In a haptic arm's shoulder drive, this part winds a 0.3 mm braid that turns a drum of 34 mm radius through 100 degrees, geared down at least 16 to 1. All heights count from the motor's face. The motor's shaft is 3 mm across and 9 mm long, with a flat 1.25 mm from its axis over the last 4 mm. An encoder disk, 20 mm across with a 7.04 mm bore and 0.6 mm thick, sits at 6.5 mm. A ball bearing of 4 x 7 x 2.5 mm stands from 17.5 to 20 mm. It is slid on from the far end. The braid takes five turns centred at 24 mm, and nothing may pass 28 mm. Peak load is 66 mN m with a 31 N side pull. The part must come off the motor for repair. We need 1,000 a year, for dry indoor use.

The pull acts 24 mm from the motor. On the bare 3 mm shaft it would bend the root with 31 x 24 / 2.65 = 280 MPa, so the outer bearing has to share it.

I turn the part from 303 stainless bar. The barrel is 3.9 mm across, which gives 68.3 / 4.2 = 16.3 to 1. Over 100 degrees the braid walks 4.5 turns, or 1.4 mm. With 1.8 mm across its five turns it needs 3.2 mm, and the barrel is 5.8 mm long.

The journal is 3.99 mm, just over the barrel, so the bearing slides across the barrel and fits only on the journal. The 7 mm collar carries the disk against a 9 mm flange. An M2 set screw in the collar bears on the shaft's flat and lets the part come off. The 3.01 mm bore ends inside the collar, so the journal stays solid.

The model, in OpenSCAD:

```openscad
// Long capstan.

$fn = 96;

MOTOR_SHAFT = 3;
MOTOR_SHAFT_L = 9;
CAPSTAN_D = 3.9;
CAPSTAN_COLLAR = 7;
CAPSTAN_FLANGE = 9;
COLLAR_FROM = 1.4;
DISK_AT = 6.5;
COLLAR_TO = 10.5;
JOURNAL_TO = 21.2;
LONG_CAPSTAN_TO = 27;
SET_SCREW = 2;
SET_SCREW_Z = 8.3;
SET_SCREW_AT = 135;
SET_SCREW_L = 3;
STEADY_BEARING_BORE = 4;
SLIP = 0.01;
STEADY_JOURNAL = (STEADY_BEARING_BORE - SLIP) / 2;
eps = 0.5;

// What a drill takes out, from a point on the face.
module hole(d, depth, point = true) {
    translate([0, 0, -eps]) rotate_extrude()
        polygon([
            [0, 0],
            [d / 2, 0],
            [d / 2, depth + eps],
            [0, depth + eps + (point ? d / 2 * tan(31) : 0)]
        ]);
}

// Collar, with a flange for the encoder's disk, and the barrel that the rope wraps.
module solid_shaft() {
    collar = CAPSTAN_COLLAR / 2;
    barrel = CAPSTAN_D / 2;
    flange = CAPSTAN_FLANGE / 2;

    rotate_extrude()
        polygon([
            [0, COLLAR_FROM],
            [collar - 0.3, COLLAR_FROM],
            [collar, COLLAR_FROM + 0.3],
            [collar, DISK_AT - 1],
            [flange, DISK_AT - 1],
            [flange, DISK_AT],
            [collar, DISK_AT],
            [collar, COLLAR_TO - 0.3],
            [collar - 0.3, COLLAR_TO],
            [STEADY_JOURNAL, COLLAR_TO],
            [STEADY_JOURNAL, JOURNAL_TO - 0.3],
            [barrel, JOURNAL_TO],
            [barrel, LONG_CAPSTAN_TO - 0.3],
            [barrel - 0.3, LONG_CAPSTAN_TO],
            [0, LONG_CAPSTAN_TO]
        ]);
}

difference() {
    solid_shaft();

    // Reamed bore for the motor's shaft
    translate([0, 0, COLLAR_FROM])
        hole(MOTOR_SHAFT + 0.01, MOTOR_SHAFT_L - COLLAR_FROM + 0.6);

    // Set screw's thread, into the bore
    rotate([0, 0, SET_SCREW_AT])
        translate([CAPSTAN_COLLAR / 2, 0, SET_SCREW_Z])
            rotate([0, -90, 0])
                hole(SET_SCREW, SET_SCREW_L + 0.2, point = false);
}
```
